The last wheel of a servo's gear train turns the output shaft and also limits its travel. Take z = 0 at the lower end of the driving pinion's teeth.

- Pinion: module 0.4, 10 teeth, shift +0.4, z 0 to 4.6, 10 mm away. Ratio 4 : 1.
- Shaft: a hexagon 5.22 mm across flats, z 0 to 4.4. The wheel must sit on it without play and pull off for repair.
- On the pinion's axis, another pinion 4.7 mm across ends at z -0.05, and a wheel 13.9 mm across passes over ours at z 4.6. A wheel 13.5 mm across turns there too, at z -2.3 to -1.5, and reaches under ours to 3.2 mm from our axis.
- The case has two stops, z -2.7 to -1, from radius 4.4 outward. Each face lies parallel to the radius at 98 degrees from mid travel, 1.3 mm beyond it. Mid travel points away from the pinion.

Torque is 0.8 N m sustained and 2.45 N m at stall, also against the stops. Grams count. Quantity: 12,000 a year.

Forty teeth of module 0.4, shifted inward by 0.4 to suit the pinion, carry 2.45 N m / 8 mm = 306 N at stall. Over 4.1 mm of face that is about 2,290 MPa of contact stress, so the wheel is 16MnCr5, hobbed, case-hardened and ground.

The teeth start 0.3 mm above the underside. Their tips reach over the lower pinion, and without this step only 0.05 mm would part them.

A broached hexagon, 5.2 mm across flats, presses on the shaft by 0.02 mm over its full 4.4 mm. Its corners are relieved with R0.6, so that the press doesn't crack the hardened steel.

The lug for the stops is 2.6 mm square, 2.3 mm long, at radius 5.8. It takes 422 N, at most 330 MPa in bending at its root, if only its tip bears. At mid travel it points away from the pinion, so even at the stops it clears the wheel beneath ours by 2.4 mm. A slot 3.5 mm deep from below saves 1.8 g. It stops short on both sides of the lug, which keeps a solid spoke.

CAD program (CadQuery, mm):

```python
"""Output wheel."""

import math
import cadquery as cq

EDGE = 0.3
OUTPUT_WHEEL = (0.4, 40, -0.4, 24, 4.4)
BACKLASH = 0.02
PRESSURE_ANGLE = 20
HEXAGON = 5.2
WHEEL_SLOT = (5, 2.4, 3.5, 35)  # radius, width, depth, angle of its start
RIM_STEP = (14.5, 0.3)  # diameter and depth: the output wheel's teeth stand back from its underside, clear of the lower pinion
RELIEF, RELIEF_R = 0.6, 2.45  # radius of the round reliefs in the corners of its hardened hole, and of the circle that they stand on
LUG = (2.6, 2.6, 2.3)
LUG_R = 5.8


def flank_point(module, teeth, shift, radius, way, k=0):
    """On the involute of tooth k, the first of which lies on +x."""
    pitch, angle = module * teeth / 2, math.radians(PRESSURE_ANGLE)
    thick, roll = module * (math.pi / 2 + 2 * shift * math.tan(angle)) - BACKLASH, math.acos(min(pitch * math.cos(angle) / radius, 1))
    turn = 2 * math.pi * k / teeth + way * (thick / 2 / pitch + math.tan(angle) - angle - math.tan(roll) + roll)
    return radius * math.cos(turn), radius * math.sin(turn)


def tip_diameter(module, teeth, shift=0):
    return module * (teeth + 2 + 2 * shift)


def teeth_outline(plane, module, teeth, shift=0):
    """Involute spur teeth."""
    gear, pitch = (module, teeth, shift), module * teeth / 2
    base, tip, root = pitch * math.cos(math.radians(PRESSURE_ANGLE)), tip_diameter(*gear) / 2, pitch - module * (1.25 - shift)
    foot = base if base > root + 0.1 * module else root
    middle = (foot + tip) / 2
    outline = plane.moveTo(*flank_point(*gear, root, -1))
    for k in range(teeth):
        if k > 0:
            outline = outline.lineTo(*flank_point(*gear, root, -1, k))
        if foot > root:
            outline = outline.lineTo(*flank_point(*gear, foot, -1, k))
        outline = (
            outline.threePointArc(flank_point(*gear, middle, -1, k), flank_point(*gear, tip, -1, k))
            .lineTo(*flank_point(*gear, tip, 1, k))
            .threePointArc(flank_point(*gear, middle, 1, k), flank_point(*gear, foot, 1, k))
        )
        if foot > root:
            outline = outline.lineTo(*flank_point(*gear, root, 1, k))
    return outline.close()


def wheel_slot():
    """The slot that lightens the output wheel; it leaves a spoke for the lug"""
    radius, wide, depth, start = WHEEL_SLOT
    inner, outer = radius - wide / 2, radius + wide / 2
    c, s = math.cos(math.radians(start)), math.sin(math.radians(start))
    return (
        cq.Workplane("XY")
        .moveTo(outer * c, outer * s)
        .threePointArc((-outer, 0), (outer * c, -outer * s))
        .tangentArcPoint((inner * c, -inner * s), relative=False)
        .threePointArc((-inner, 0), (inner * c, inner * s))
        .tangentArcPoint((outer * c, outer * s), relative=False)
        .close()
        .extrude(depth)
    )


def wheel_hole():
    """The hexagon in the output wheel, with its corners relieved"""
    hexagon = cq.Workplane("XY").polygon(6, HEXAGON / math.cos(math.pi / 6)).extrude(OUTPUT_WHEEL[4])
    reliefs = cq.Workplane("XY").polarArray(RELIEF_R, 0, 360, 6).circle(RELIEF).extrude(OUTPUT_WHEEL[4])
    return hexagon.union(reliefs)


rim = teeth_outline(cq.Workplane("XY", origin=(0, 0, RIM_STEP[1])), *OUTPUT_WHEEL[:3]).extrude(OUTPUT_WHEEL[4] - RIM_STEP[1])
step = cq.Workplane("XY").circle(RIM_STEP[0] / 2).extrude(RIM_STEP[1])
lug = (
    cq.Workplane("XY", origin=(LUG_R, 0, 0))
    .rect(*LUG[:2])
    .extrude(-LUG[2])
    .edges("|Z")
    .fillet(EDGE)
)

result = rim.union(step).cut(wheel_hole()).cut(wheel_slot()).union(lug)
```
